Tools are bolted to a robot through this part, which must offer an ISO 9409-1-100-6-M8 face: 125 mm outside, a 63 mm centring bore, six M8 threads on a 100 circle and an 8 mm pin hole. It mounts on a reducer's output face, taken as zero, which has a 30 × 4 pilot, six M6 threads on a 48 circle and, midway between two of them on that circle, a 6 mm dowel. The tool face must lie at 18 mm. A sprung zeroing pin, 4 mm thick, points at the rim from the side at 4.5 mm and needs a mark to drop into. At the axis's zero the dowel, the 8 mm pin hole and the zeroing pin all lie at the same angle. Peak torque is 230 N·m, and tools are changed often in a dusty weld shop. The robot maker fits 1,500 a year.

Frequent tool changes wear threads, so the flange is 42CrMo4, with M8 threads right through its 18 mm. It is turned from a sawn slug, then drilled and slotted on the mill, and blackened, which hardly changes the fits.

The 63 mm bore is 6 mm deep and leaves a 12 mm floor. In this floor the six M6 heads are sunk flush, so they clear a tool's spigot. With 15 kN in each screw, of class 12.9, and a friction of 0.15, they hold 6 × 15 × 0.15 × 24 = 324 N·m, above the 230 asked.

The reducer's pilot centres the flange in a 30.04 mm bore. The dowel only sets its angle, so it sits in a slot 6.02 mm wide and 8 long that points at the pilot, and their distance may vary. A 6 mm conical notch in the rim receives the zeroing pin.

The part in build123d (millimetres):

```python
"""Tool flange."""

import math
from collections import namedtuple
from functools import cache
from build123d import *

X, Y, Z = Vector(1, 0, 0), Vector(0, 1, 0), Vector(0, 0, 1)
HAND_LENGTH = 170
CUTTER_R = 9
EDGE = 0.5
PITCH = {3: 0.5, 4: 0.7, 5: 0.8, 6: 1, 8: 1.25, 10: 1.5, 12: 1.75, 16: 2, 18: 1.5, 20: 1.5, 23: 1, 33: 2}
CLEARANCE = {3: 3.4, 4: 4.5, 5: 5.5, 6: 6.6, 8: 9, 10: 11, 12: 13.5, 16: 17.5, 20: 22}
COUNTERBORE = {4: 8, 5: 10, 6: 11, 8: 15, 10: 18, 12: 20, 16: 26, 20: 40}
WASHER = {8: (15, 1.6), 10: (20, 2), 12: (24, 2.5)}  # ISO 10644, captive and hardened
DOWEL_L = {6: 16, 12: 24}  # ISO 8734, m6 in H7
SLOT_PLAY, SLOT_FLOAT = 0.02, 1  # a dowel that only clocks sits in a slot: over its size across, and each way along
Bolts = namedtuple("Bolts", "count m circle first")
Reducer = namedtuple("Reducer", "flange flange_t body rear carrier length pilot case_bolts out_bolts input ratio")
REDUCER = {  # built to the robot maker's order, not from a catalogue
    1: Reducer(384, 24, 330, 20, 304, 90, 216, Bolts(20, 12, 356, 9), Bolts(16, 16, 250, 11.25), 72, 128),
    2: Reducer(340, 22, 264, 30, 230, 125, 130, Bolts(24, 12, 316, 7.5), Bolts(18, 12, 196, 10), 72, 140),
    3: Reducer(316, 20, 224, 15, 196, 110, 110, Bolts(24, 10, 292, 7.5), Bolts(15, 12, 166, 6), 72, 128),
    4: Reducer(180, 12, 130, 30, 108, 35, 56, Bolts(12, 6, 148, 15), Bolts(6, 8, 90, 0), 40, 80),
    5: Reducer(144, 10, 116, 8, 94, 34, 40, Bolts(12, 5, 130, 15), Bolts(8, 8, 64, 22.5), 22, 80),
    6: Reducer(116, 10, 86, 18, 70, 27, 30, Bolts(8, 5, 102, 22.5), Bolts(6, 6, 48, 30), 20, 80),
}
REDUCER_6_X = 125
FLANGE_D, FLANGE_BORE, FLANGE_BOLTS, FLANGE_PIN = 125, 63, Bolts(6, 8, 100, 30), 8  # ISO 9409-1-100-6-M8
FLANGE_T = HAND_LENGTH - REDUCER_6_X - REDUCER[6].length
FLANGE_NOTCH_Z = 4.5  # from the tool flange's back: the zeroing pin's holder ends 4 behind the tool face
Drilling = namedtuple("Drilling", "kind at along d depth")  # kind: clear, flat, ream or tap
Seat = namedtuple("Seat", "plane d high inner lead", defaults=(0, 0))  # a round machined face or bore, from its floor outward
Pad = namedtuple("Pad", "plane w h high r", defaults=(CUTTER_R,))  # an oblong machined face


class Slot(Pad):
    """A pad whose flanks fit a dowel."""


def frame(at, z_dir, x_dir=None):
    return Plane(at, x_dir=x_dir or (X if abs(Vector(z_dir).X) < 0.01 else Y if abs(Vector(z_dir).Y) < 0.01 else Z), z_dir=z_dir)


def polar(r, angle):
    return r * math.cos(math.radians(angle)), r * math.sin(math.radians(angle))


def spun(plane, angle):
    return Plane(plane.origin, x_dir=plane.x_dir.rotate(Axis((0, 0, 0), plane.z_dir), angle), z_dir=plane.z_dir)


def spots(plane, points):
    return [Plane(plane.from_local_coords(tuple(p)), x_dir=plane.x_dir, z_dir=plane.z_dir) for p in points]


def ring(plane, bolts):
    return spots(plane, [polar(bolts.circle / 2, bolts.first + k * 360 / bolts.count) for k in range(bolts.count)])


def holes(kind, faces, d, depth, above=0):
    """Holes into the given faces, begun `above` them."""
    return [Drilling(kind, f.origin + f.z_dir * above, -f.z_dir, d, depth + above) for f in faces]


def bolt_holes(faces, m, depth, sunk=0, washer=False):
    """Clearance holes under the faces that the heads bear on, counterbored or spot-faced if sunk."""
    return (holes("flat", faces, WASHER[m][0] + 1 if washer else COUNTERBORE[m], 0, sunk) if sunk else []) + holes("clear", faces, CLEARANCE[m], depth, min(sunk, 8))


def dowel_slot(face, toward, d, t=0):
    """Blind, or through a plate. It points at the pilot or first dowel, so that their distance may stray"""
    depth = (t or DOWEL_L[d] / 2) + 0.5
    floor = frame(face.offset(-depth).origin, face.z_dir, toward.origin - face.origin)
    return Slot(floor, d + 2 * SLOT_FLOAT, d + SLOT_PLAY, depth, (d + SLOT_PLAY) / 2)


def outline(points):
    """A face from corners (x, y) or (x, y, radius)."""
    face = Face(Wire.make_polygon([p[:2] for p in points]))
    for x, y, radius in (p for p in points if len(p) == 3):
        face = face.fillet_2d(radius, [face.vertices().sort_by_distance((x, y, 0))[0]])
    return face if face.normal_at().Z > 0 else -face


def broken(points, edge=EDGE):
    """A turned outline with a chamfer on each square outside corner."""
    turn = math.copysign(1, sum(a[0] * b[1] - b[0] * a[1] for a, b in zip(points, points[1:] + points[:1])))
    out = []
    for a, b, c in zip(points[-1:] + points[:-1], points, points[1:] + points[:1]):
        u, v = Vector(b) - Vector(a), Vector(c) - Vector(b)
        if b[0] > 0 and u.normalized().cross(v.normalized()).Z * turn > 0.99 and min(u.length, v.length) > 2.5 * edge:
            out += [tuple(Vector(b) - u.normalized() * edge)[:2], tuple(Vector(b) + v.normalized() * edge)[:2]]
        else:
            out.append(b)
    return out


def turned(points, plane=Plane.XY):
    """The outline (r, z) revolved about the plane's z."""
    return plane * Solid.revolve(Plane.XZ * outline(points), 360, Axis.Z)


def prism(plane, face, length):
    return Solid.extrude(plane * face, plane.z_dir * length)


def oblong(w, h, r):
    with BuildSketch() as sketch:
        if abs(min(w, h) - 2 * r) < 1e-6:
            SlotOverall(max(w, h), 2 * r, rotation=0 if w > h else 90)
        else:
            RectangleRounded(w, h, r)
    return sketch.face()


def cutter(feature):
    """The metal that a seat, pad or hole takes away."""
    if isinstance(feature, Pad):
        return prism(feature.plane, oblong(feature.w, feature.h, feature.r), feature.high)
    if isinstance(feature, Seat):
        r, high, lead = feature.d / 2, feature.high, feature.lead
        mouth = [(r, high - lead), (r + lead + 0.2, high + 0.2)] if lead else [(r, high)]
        return turned([(feature.inner / 2, 0), (r, 0), *mouth, (feature.inner / 2, mouth[-1][1])], feature.plane)
    r, depth = feature.d / 2, feature.depth
    wall = [(r, 0), (r, depth)]
    if feature.kind == "tap":
        r, depth = r - PITCH[feature.d] / 2, depth + 3 * PITCH[feature.d]
        wall += [(r, feature.depth), (r, depth)]
    if feature.kind == "ream":
        r, depth = r - 0.075, depth + 0.5
        wall += [(r, feature.depth), (r, depth)]
    return turned([(0, 0), *wall, (0, depth + (0 if feature.kind == "flat" else 0.6 * r))], frame(feature.at, feature.along))


def machine(features):
    """Cuts faces and bores one after another, then the holes kind by kind."""
    for feature in features:
        if not isinstance(feature, Drilling):
            add(cutter(feature), mode=Mode.SUBTRACT)
    for kind in ("flat", "clear", "ream", "tap"):
        if tools := [cutter(f) for f in features if isinstance(f, Drilling) and f.kind == kind]:
            add(tools, mode=Mode.SUBTRACT)


def radial(plane, r, angle):
    """A spot on a face, its x along the radius."""
    return spun(spots(plane, [polar(r, angle)])[0], angle)


def side(r, z, angle=0):
    """A spot on a round piece's side."""
    return frame((*polar(r, angle), z), (*polar(1, angle), 0), Z)


def out_dowel(axis, face):
    """Place and size of the dowel that clocks a link on its reducer's carrier"""
    r, angle, d = {2: (80, 0, 12), 3: (68, 18, 12), 4: (42, 180, 6), 6: (24, 0, 6)}[axis]
    return radial(face, r, angle), d


def notch(face):
    """The cone in which a gauge pin stands lowest at the axis's zero."""
    return holes("clear", [face], 6, 0.3, 1)


FLANGE_FLOOR, FLANGE_SEATS = FLANGE_T - 6, ring(Plane.XY.offset(6), REDUCER[6].out_bolts)
FLANGE_RECESS = Plane.XY.offset(FLANGE_FLOOR)
TOOL_FLANGE = broken([(REDUCER[6].pilot / 2 + 0.02, 0), (FLANGE_D / 2, 0), (FLANGE_D / 2, FLANGE_T), (FLANGE_BORE / 2, FLANGE_T), (FLANGE_BORE / 2, FLANGE_FLOOR), (REDUCER[6].pilot / 2 + 0.02, FLANGE_FLOOR)], 1)
TOOL_FLANGE_HOLES = [*bolt_holes(FLANGE_SEATS, 6, 8, FLANGE_FLOOR - 6), *holes("tap", ring(Plane.XY.offset(FLANGE_T), FLANGE_BOLTS), 8, FLANGE_T + 3),
                     *holes("ream", [radial(Plane.XY.offset(FLANGE_T), FLANGE_BOLTS.circle / 2, 0)], FLANGE_PIN, FLANGE_T + 2),
                     dowel_slot(out_dowel(6, FLANGE_RECESS)[0], FLANGE_RECESS, 6, FLANGE_FLOOR), *notch(side(FLANGE_D / 2, FLANGE_NOTCH_Z))]


@cache
def make_tool_flange():
    with BuildPart() as part:
        add(turned(TOOL_FLANGE))
        machine(TOOL_FLANGE_HOLES)
    return part.part


result = make_tool_flange()
```
